- Upper bearing of a servo's output shaft, next to the horn, where play is felt most
- Datum: the end face of its seat in a glass-filled PBT cover, on the shaft's axis
- Seat: 9.2 mm bore, open from below, with a 1.4 mm wall round it; on one side the gear room cuts this wall away over some 75°, from below up to 2.1 mm short of the datum
- Shaft: 5.92 mm journal in glass-filled nylon; its shoulder comes up to 2.9 mm below the datum and must not rub hard
- Load: 50 N sideways at stall, up to 54 rpm, swinging back and forth
- No seal above it; dry weather, 0 to 45 °C; no servicing
- 100,000 a year

At 50 N on 5.92 x 2.7 mm the pressure is 3.1 MPa, and the surface moves at under 0.02 m/s. Oil-soaked sintered bronze handles that without service. Pressing and sizing give the bore without cutting, which suits 100,000 a year.

The bore is 6.0 mm, so the nylon journal has 0.08 mm to swell into. A length of 2.8 mm leaves 0.1 mm above the shaft's shoulder.

A smooth press fit would load the thin plastic wall all round. Instead 18 coarse ridges, 9.3 mm over their crests, bite 0.05 mm a side into the 9.2 mm seat, and the 9.0 mm body between them stays clear. The ridges run along the axis, so the powder die forms them in its normal stroke. Both ends step down below the ridges and are chamfered, so the bushing finds its seat either way up. At 8.7 mm they are 0.25 mm loose a side and don't steer it, so a pin through the bore, with a flat shoulder, must keep the bushing square while it is pressed in.

The part in build123d (millimetres):

```python
"""Output bushing; z = 0 is its lower end, 2.8 mm below the end face of the seat."""

from math import pi
from build123d import *

BUSH_BORE = 6.0
BUSH_D = 9.0
BUSH_L = 2.8
BUSH_KNURL_D, BUSH_KNURL_TEETH = 9.3, 18  # a coarse straight knurl that bites into the seat
BUSH_CHAMFER, BUSH_LAND = 0.2, 0.15
UP = (Align.CENTER, Align.CENTER, Align.MIN)


def level(z):
    return Plane.XY.offset(z)


def knurl(root_d, crest_d, count):
    """The section of a straight knurl, its crests a third of their pitch wide."""
    with BuildSketch() as sketch:
        with PolarLocations(root_d / 2, count):
            Rectangle(2 * (crest_d - root_d), pi * crest_d / count / 3)
        Circle(root_d / 2)
        Circle(crest_d / 2, mode=Mode.INTERSECT)
    return sketch.sketch


rim = knurl(BUSH_D, BUSH_KNURL_D, BUSH_KNURL_TEETH)
with BuildPart() as part:
    Cylinder(BUSH_D / 2 - BUSH_LAND, BUSH_L, align=UP)
    chamfer(part.edges().filter_by(GeomType.CIRCLE), BUSH_CHAMFER)
    with BuildSketch(level(BUSH_CHAMFER)):
        add(rim)
    extrude(amount=BUSH_L - 2 * BUSH_CHAMFER)
    Cylinder(BUSH_BORE / 2, BUSH_L, align=UP, mode=Mode.SUBTRACT)

result = part.part
```
